A robot's pedestal needs its lower plate.

- Above: a square steel column, 300 mm outside with 8 mm wall, and one rib at the middle of each face reaching 212 mm from the centre. They are joined to the plate for good.
- Below: a flat carriage plate, 20 mm thick, with M16 threads at x ±185, y ±185 and two 10 mm dowels at x −120, y ±185. Datum: the column's centre.
- A bracket stands at x = 220; the other sides are free to 220.
- Loads at the plate: 3,000 N m overturning in any direction, 2,700 N m about the vertical when the arm hits its end stop, 2.7 kN down.
- The sole must end up flat, as the robot's accuracy hangs on it.
- Indoors, dusty. 100 a year.

The plate spreads the column's load to four screws outside it. At 430 mm square it covers the ribs and leaves 30 mm from each screw to the edge, and it stays 5 mm clear of the bracket.

The overturning moment is worst along a diagonal, where it pulls 3,000 / 0.523 = 5.7 kN on one screw. The lever from a screw to the column's rounded corner is about 55 mm; over a strip 100 mm wide and 22 mm thick that is 39 MPa. Stiffness and flatness matter more than strength.

S235 is laser-cut and welds well, but welding warps it. So it starts at 25 mm and the sole is faced to 22 on the finished pedestal. The screw holes are 17.5 mm, so two reamed 10 mm dowel holes do the locating. Four 6.6 mm holes inside the column take the fixture's screws. There is also a 120 mm hole in the middle.

The model, in CadQuery:

```python
"""Pedestal foot."""

import cadquery as cq

CLEAR = {6: 6.6, 16: 17.5}
PEDESTAL = dict(foot=430, t=22, bolts=370)
PEDESTAL_DOWELS = [(-120, PEDESTAL["bolts"] / 2), (-120, -PEDESTAL["bolts"] / 2)]

t = PEDESTAL["t"]

piece = (
    cq.Workplane("XY")
    .rect(PEDESTAL["foot"], PEDESTAL["foot"])
    .extrude(-t)
    .edges("|Z")
    .fillet(5)
)

# pedestal
bolts = cq.Workplane("XY").rarray(PEDESTAL["bolts"], PEDESTAL["bolts"], 2, 2).circle(CLEAR[16] / 2).extrude(-t)

# vent
vent = cq.Workplane("XY").circle(120 / 2).extrude(-t)

# pedestal dowels
dowels = cq.Workplane("XY").pushPoints(PEDESTAL_DOWELS).circle(10 / 2).extrude(-t)

# Holes for the fixture's screws
tooling = cq.Workplane("XY").rarray(200, 200, 2, 2).circle(CLEAR[6] / 2).extrude(-t)

result = piece.cut(bolts).cut(vent).cut(dowels).cut(tooling)
```
